Engraving depth is held by a foot that slides over the work round the cutter. It seats against a flat ring, the datum, and touches the work 12 mm below; a threaded retainer with a 10.1 mm opening clamps it from below, with a recess 15 mm wide and 2.5 mm deep for it, and ends 4.5 mm below the ring. The cutter turns inside, 4.37 mm thick, with a 60 degree point 3.6 mm long that reaches up to 0.8 mm past the foot. The foot is pressed on brass, aluminium or plastic with up to 60 N and must neither scratch it nor choke on chips. 300 a year go into new machines.

The foot wears on metal and must stay smooth, so it is turned from 303 stainless bar and its sole is polished. Left sharp, the sole's outer rim and the mouth's edge would scratch soft work, so both are rounded to a radius of 0.2 mm.

A flange 14 mm across and 2.5 mm thick lies in the retainer's recess, and a 10 mm body passes through its opening. A 2.5 mm cone at the end narrows the sole to 5 mm, which lets it run close to edges. The rounded edges leave 6.4 mm² of that ring flat, so the pressure on it is 60 N / 6.4 mm² = 9.4 MPa; marking on soft plastic is to be tested.

The mouth is 3.5 mm. At the deepest cut the point is 2.9 mm thick at the top of the 1.5 mm sole, so 0.3 mm stays free all round. Above the sole the bore opens to 6 mm, clear of the full shank. A 3 mm cross hole, 4.5 mm above the work, goes right through and lets chips out on both sides.

The model, in CadQuery:

```python
"""Nose: the foot, upright on its own axis. z is the height above the machine's bench: the datum ring's face is at 201, the sole at 189."""

import cadquery as cq

NOSE_Z = 189
RING_ZS = (201, 208, 217, 225)
NOSE_D = 10
NOSE_CONE = 2.5
NOSE_FLANGE = (14, 2.5)
NOSE_MOUTH = 3.5
NOSE_SOLE = 1.5
NOSE_ROOM = 6
NOSE_ROUND = 0.2  # radius of the sole's two edges

(flange, thick), top = NOSE_FLANGE, RING_ZS[0]
nose = (
    cq.Workplane("XZ")
    .polyline([
        (NOSE_MOUTH / 2, NOSE_Z),
        (NOSE_D / 2 - NOSE_CONE, NOSE_Z),
        (NOSE_D / 2, NOSE_Z + NOSE_CONE),
        (NOSE_D / 2, top - thick),
        (flange / 2, top - thick),
        (flange / 2, top),
        (NOSE_ROOM / 2, top),
        (NOSE_ROOM / 2, NOSE_Z + NOSE_SOLE),
        (NOSE_MOUTH / 2, NOSE_Z + NOSE_SOLE),
    ])
    .close()
    .revolve(360, (0, 0, 0), (0, 1, 0))
)
nose = nose.edges("<Z").fillet(NOSE_ROUND)  # the sole's rim and the mouth's edge, which would scratch the work

# chips leave here
chip_hole = cq.Workplane("XZ", origin=(0, 0, NOSE_Z + 4.5)).circle(3 / 2).extrude(NOSE_D / 2, both=True)

result = nose.cut(chip_hole)
```
